- Stands at the edge of a drone's body, holds two frame plates apart, and gives both plastic shells something to screw to.
- Datum: the post's upright screw axis, at mid-height.
- Frame plates: flat faces 25 mm above and below datum, each with an M3 screw on the axis.
- Shells: their inner faces meet 8 mm outward of the axis at mid-height, and lean back toward the body by 3° above and below.
- One M3 screw through each shell, square to its face, 9 mm above and below mid-height.
- Loads: screw tension, and hands pressing on the shells.
- Shells come off for service, so the threads are used often.
- Damp, with traces of pesticide.
- 1,500 a year.

Four M3 threads, two of them used often, call for metal, and the shape is one outline of constant thickness. I laser-cut it from 8 mm plate in 6061-T6, then tap and anodise it. The 8 mm leaves 2.5 mm of metal on each side of a thread.

The outline is 50 mm tall. Its outer edge is a shallow roof, with its ridge 8 mm out and 3° slopes, so both shells lie flat against it when their screws pull. The back is straight, 5 mm behind the axis.

The end threads are 9 mm deep. Their core holes stop more than 4 mm short of the shell screws' holes, which run right through from front to back.

The part in CadQuery (millimetres):

```python
"""Rim post."""

import math
import cadquery as cq


def sin(angle):
    return math.sin(math.radians(angle))


def cos(angle):
    return math.cos(math.radians(angle))


def tan(angle):
    return math.tan(math.radians(angle))


PITCH = {3: 0.5, 4: 0.7, 5: 0.8, 6: 1.0}
SHELL_BETWEEN = 174
SHELL_WALL = 2
SHELL_DRAFT = 3
SHELL_SCREW_Z = 9
PLATE_Z = 25
POST_T, POST_BACK, POST_HOLE_R, POST_THREAD = 8, 159, 164, 9


def blind_thread(size, plane, depth):
    """A tapped hole, with the run-out of its core hole behind it."""
    thread = cq.Workplane(plane).circle(size / 2).extrude(-depth)
    core = cq.Workplane(plane).circle((size - PITCH[size]) / 2).extrude(-(depth + 2.6 * PITCH[size]))
    return thread.union(core)


def shell_screw(up):
    """Where a rim screw meets the shell's side, and the way that its head faces."""
    return cq.Plane(
        origin=(SHELL_BETWEEN - SHELL_SCREW_Z * tan(SHELL_DRAFT), 0, up * SHELL_SCREW_Z),
        xDir=(0, 1, 0),
        normal=(cos(SHELL_DRAFT), 0, up * sin(SHELL_DRAFT)),
    )


def rim_post_outline():
    """Its outer edge is a roof that lies against both shells."""
    ridge = SHELL_BETWEEN - SHELL_WALL - POST_HOLE_R
    eave, back = ridge - PLATE_Z * tan(SHELL_DRAFT), POST_BACK - POST_HOLE_R
    return [(back, -PLATE_Z), (eave, -PLATE_Z), (ridge, 0), (eave, PLATE_Z), (back, PLATE_Z)]


piece = cq.Workplane("XZ").polyline(rim_post_outline()).close().extrude(POST_T / 2, both=True)
for up in (1, -1):
    end = cq.Plane(origin=(0, 0, up * PLATE_Z), xDir=(1, 0, 0), normal=(0, 0, up))
    screw_hole = cq.Workplane(shell_screw(up)).circle(3 / 2).extrude(-20)
    piece = piece.cut(blind_thread(3, end, POST_THREAD)).cut(screw_hole.translate((-POST_HOLE_R, 0, 0)))

result = piece
```
